When a toy's lift reaches its open position, something must hold it there with a click and let go at a light pull. The datum is on the floor's upper face, directly below the lift's crossbar when open; rearward is positive.

- The crossbar comes from 30 mm behind the datum and stops above it.
- In its middle a gap 6 mm wide ends in a square edge 6 mm thick, centred 8 mm above the floor. The edge's leading lower corner runs 5.2 mm above the floor at the start and 6.5 mm as it crosses the datum. It rests 2.7 mm in front, 6.65 mm up.
- Floor: 3 mm thick, with a slot 10.1 mm long and 3.1 mm wide, centred 41 mm behind the datum, for a glued joint.
- The rear wall is 49 mm behind the datum.
- Hold at least 0.7 N; the lift's weight pushes back with about 0.35 N.
- 100 a year, dry rooms.

The hold needs a spring with a hump, and 3 mm plywood gives both in one laser-cut profile that fits the slot and the 6 mm gap.

The leaf is 34 mm long and 2.5 mm deep, with 1.5 mm of air below it to bend into. Its top is 4 mm above the floor, so the crossbar's corner passes freely at 5.2 mm.

Two 30° ramps meet at the datum, rounded to 1.5 mm, which puts the hump 7.8 mm up. The corner crosses at 6.5 mm, so the leaf bends about 1.2 mm. At an assumed 6 GPa it gives 1.8 N/mm, and the ramp then holds about 1 N before friction.

Strain at the root is 1.5 × 2.5 × 1.2 / 34² = 0.4 %, so its life must be tested. A 0.75 mm radius eases the corner there. The foot is 14 mm long, with a 10 mm tenon through the floor.

The part in build123d (millimetres):

```python
"""Catch. Stands on the floor at y = 0, with its foot toward +x. Before rounding, its two ramps meet at x = 0, at the middle of the crossbar's edge when the lift is open."""

from math import radians, tan
from build123d import *

PLY = 3  # set to the measured sheet for each batch: the part's thickness, its tenon and the hump's height follow it
LEAD = 0.4  # lead-in on tenons
FOOT_Z = 11
LEAF_LONG, LEAF_THICK, LEAF_CLEAR = 34, 2.5, 1.5
CATCH_FOOT, CATCH_TENON, CATCH_TIP, CATCH_RAMP, CATCH_R = 14, 10, 3, 30, 1.5

peak, top, slope = FOOT_Z - PLY, LEAF_CLEAR + LEAF_THICK, tan(radians(CATCH_RAMP))
with BuildPart() as catch:
    with BuildSketch() as outline:
        Polygon((-CATCH_TIP, LEAF_CLEAR), (LEAF_LONG, LEAF_CLEAR), (LEAF_LONG, 0), (LEAF_LONG + CATCH_FOOT, 0), (LEAF_LONG + CATCH_FOOT, top),
                ((peak - top) / slope, top), (0, peak), (-CATCH_TIP, peak - CATCH_TIP * slope), align=None)
        fillet(outline.vertices().sort_by(Axis.Y)[-1], CATCH_R)
        fillet(outline.vertices().sort_by_distance((LEAF_LONG, LEAF_CLEAR, 0))[0], LEAF_CLEAR / 2)
        with Locations((LEAF_LONG + CATCH_FOOT / 2, 0)):
            Rectangle(CATCH_TENON, PLY, align=(Align.CENTER, Align.MAX))
        chamfer(outline.vertices().group_by(Axis.Y)[0], LEAD)
    extrude(amount=PLY)

result = catch.part
```
